Two arms whirl at the sides of a toy robot, at up to 25 rpm, and will hit hands and furniture. They have to give way, spring back and hurt nobody.

Datum: the shoulder gear's outer face, z outward. The gear has four holes, 2.2 mm wide and 5 mm through, at the corners of a 10 mm square round the arm's axis. At the other end sits a toothed hand with a 5.4 mm bore. From the end of its hub it is 6.4 mm to a seat that faces outward, in a 6.8 mm recess 2 mm deep. The hand should not spin on the arm.

The hub's end may stand at most 100 mm from the gear. A child fits and removes both ends by hand. 120,000 a year; plain slides only in any mould.

A stiff rod would pass every knock to the gear, so the arm is a coil: seven turns of a 2.8 mm strand, 13.2 mm across, at a 10.7 mm pitch. Acetal springs back after knocks and also suits the catches. I expect a sag of some 5 mm at the hand, to be tested.

A 28.5 mm disc closes each end. The inner one carries four springy pegs with 0.3 mm barbs, on a 30° ramp so that a child can pull them out. The outer one carries a split post of 5.44 mm, a light press in the hand's bore, which should keep the hand from spinning. The hand's hub rests at 78.1 mm, and the post's tip stays inside the recess.

The coil comes from a split mould, with steel of the opposite half behind each half turn. Small beads fill the 13 crooks where that steel would be caught. It fills from one gate at the shoulder, so no two melt fronts meet in the strand.

The part in build123d (millimetres):

```python
"""Arm."""

from functools import cache
from math import radians, tan
from build123d import *

CELL = 10  # hole grid
WALL = 1.4
DRAFT, FIT_DRAFT = 1, 0.6
GRIP = 0.02
BARB, BARB_RETURN, BARB_LAND = 0.3, 30, 0.15  # pegs and posts spring back behind their holes, and a ramp lets them go when they are pulled
PEG_HOLE = 2.2
HOLE_DEPTH = 5
PEG_L, PEG_BACK, PEG_W, PEG_TAPER = 6.6, 0.7, 1.5, 1.2  # a peg is flatter than its hole, so that it can give
GEAR_GAP = 3
HUB = 8.8
BORE = 5.4
SEAT_H = 5
POST_TIP = 1.7
SPLIT = 1.3
SPLIT_L = 7.4
BASE_T = 1.5
END_PLAY = 0.1
COIL_R, STRAND, COIL_PITCH, COIL_TURNS = 5.2, 2.8, 10.7, 7
DISC, DISC_RIM, DISC_T, ARM_L = 28.5, 1.2, 2.8, 77.8
WRIST_RISE = 0.3
ON_FLOOR = (Align.CENTER, Align.CENTER, Align.MIN)
HANGING = (Align.CENTER, Align.CENTER, Align.MAX)
FOUR_PEGS = [(x, y) for x in (CELL / 2, -CELL / 2) for y in (CELL / 2, -CELL / 2)]
HUB_LOW = BASE_T + END_PLAY - GEAR_GAP


def turned(*points):
    """A solid of revolution about z through (radius, z) points."""
    with BuildPart() as part:
        with BuildSketch(Plane.XZ) as section:
            Polygon(*points, align=None)
        revolve(section.sketch, Axis.Z)
    return part.part


def lean(height, draft=FIT_DRAFT):
    return height * tan(radians(draft))


def ramp(rise, slope=BARB_RETURN):
    """The length over which a barb's back rises so far."""
    return rise / tan(radians(slope))


def peg(slope):
    """A springy finger below z = 0 that lies against the +x side of its hole, with its barb behind the hole's end"""
    r, crest = PEG_HOLE / 2, HOLE_DEPTH + ramp(BARB, slope)
    blank = turned((0, 0), (r + lean(HOLE_DEPTH), 0), (r, -HOLE_DEPTH), (r + BARB, -crest), (r + BARB, -crest - BARB_LAND), (r - 0.15, -PEG_L), (0, -PEG_L))
    with BuildPart() as part:
        for z, back, width in ((0, PEG_BACK, PEG_W), (-PEG_L, PEG_BACK - BARB, PEG_TAPER)):
            with BuildSketch(Plane.XY.offset(z)), Locations((-back, 0)):
                Rectangle(back + PEG_HOLE, width, align=(Align.MIN, Align.CENTER))
        loft()
        add(blank, mode=Mode.INTERSECT)
    return part.part


def pegs(spots, way=0, clock=0, slope=BARB_RETURN):
    """Pegs on a hole grid that is turned by clock, with their barbs outward along the direction way."""
    one, ahead = peg(slope), Vector(1, 0).rotate(Axis.Z, way)
    middles = [Vector(spot).rotate(Axis.Z, clock) for spot in spots]
    return [Location(middle, (0, 0, way if middle.dot(ahead) > 0 else way + 180)) * one for middle in middles]


def split_post(diameter, hole, catch):
    """A post on z = 0 with the draft of its hole, slit down to a round root, whose two barbs lie against the end of a hole at the height catch."""
    r, crest, top = diameter / 2, catch + ramp(BARB), catch + POST_TIP
    shank = turned((0, 0), (r + lean(catch), 0), (r, catch), (r - 0.2, top), (0, top))
    ring = turned((0, catch - ramp(BARB)), (hole / 2 - BARB, catch - ramp(BARB)), (hole / 2 + BARB, crest), (hole / 2 + BARB, crest + BARB_LAND), (r - 0.3, top), (0, top))
    root = SPLIT / 2 - 0.1
    with BuildPart() as post:
        add(ring)
        Box(CELL, 0.6 * hole, top, align=ON_FLOOR, mode=Mode.INTERSECT)
        add(shank)
        with BuildSketch(Plane.XZ):
            with BuildLine():
                sides = Polyline((root, top - SPLIT_L + root), (SPLIT / 2, top), (-SPLIT / 2, top), (-root, top - SPLIT_L + root))
                ThreePointArc(sides @ 1, (0, top - SPLIT_L), sides @ 0)
            make_face()
        extrude(amount=CELL, both=True, mode=Mode.SUBTRACT)
    return post.part


def arm_disc():
    with BuildPart() as part:
        with BuildSketch(Plane.XZ):
            with BuildLine():
                Polyline((0, DISC_T), (0, 0), (DISC / 2, 0), (DISC / 2, DISC_RIM))
                crown = Line((0, DISC_T), (COIL_R + STRAND, DISC_T - 0.15))
                TangentArc(crown @ 1, (DISC / 2, DISC_RIM), tangent=crown % 1)
            make_face()
        revolve(axis=Axis.Z)
        with Locations(Location((0, 0, DISC_T + 0.12), (DRAFT, 0, 0))):  # a sloping pad lets the mould draw out from under the first turn
            Cylinder(COIL_R + 0.1, WALL, align=HANGING, rotation=(0, 0, 180))
    return part.part


@cache
def make_arm():
    disc, pins = arm_disc(), pegs(FOUR_PEGS, 90)
    start, post = (ARM_L - COIL_PITCH * COIL_TURNS) / 2, split_post(BORE + 2 * GRIP, BORE, SEAT_H - HUB_LOW)
    with BuildPart() as part:
        with BuildLine() as coil:
            Helix(COIL_PITCH, COIL_PITCH * COIL_TURNS, COIL_R, center=(0, 0, start))
        path = coil.edge()
        cuts = [0, *[(k + 0.25) / COIL_TURNS for k in range(COIL_TURNS)], 1]
        with BuildSketch(Plane(path @ 0, x_dir=(1, 0, 0), z_dir=path % 0)):
            Circle(STRAND / 2)
        sweep(path=Wire([path.trim(a, b) for a, b in zip(cuts, cuts[1:])]), is_frenet=True, clean=False)
        for k in range(1, 2 * COIL_TURNS):  # a bead fills each crook, where the mould's steel would be caught
            with Locations(Location((0, 0, start + k * COIL_PITCH / 2), (0, 0, 180 * k))), Locations(Location((COIL_R - STRAND / 2, 0, 0), (90 + DRAFT, 0, 0))):
                Cylinder(0.55, 6.4)
        add(disc)
        with Locations(Location((0, 0, ARM_L), (180, 0, 0))):
            add(disc)
        add(pins)
        with Locations((0, 0, ARM_L)):
            Cone(DISC / 2, HUB / 2, WRIST_RISE, align=ON_FLOOR)  # draft under the hand
        with Locations((0, 0, ARM_L + WRIST_RISE)):
            add(post)
    return part.part


result = make_arm()
```
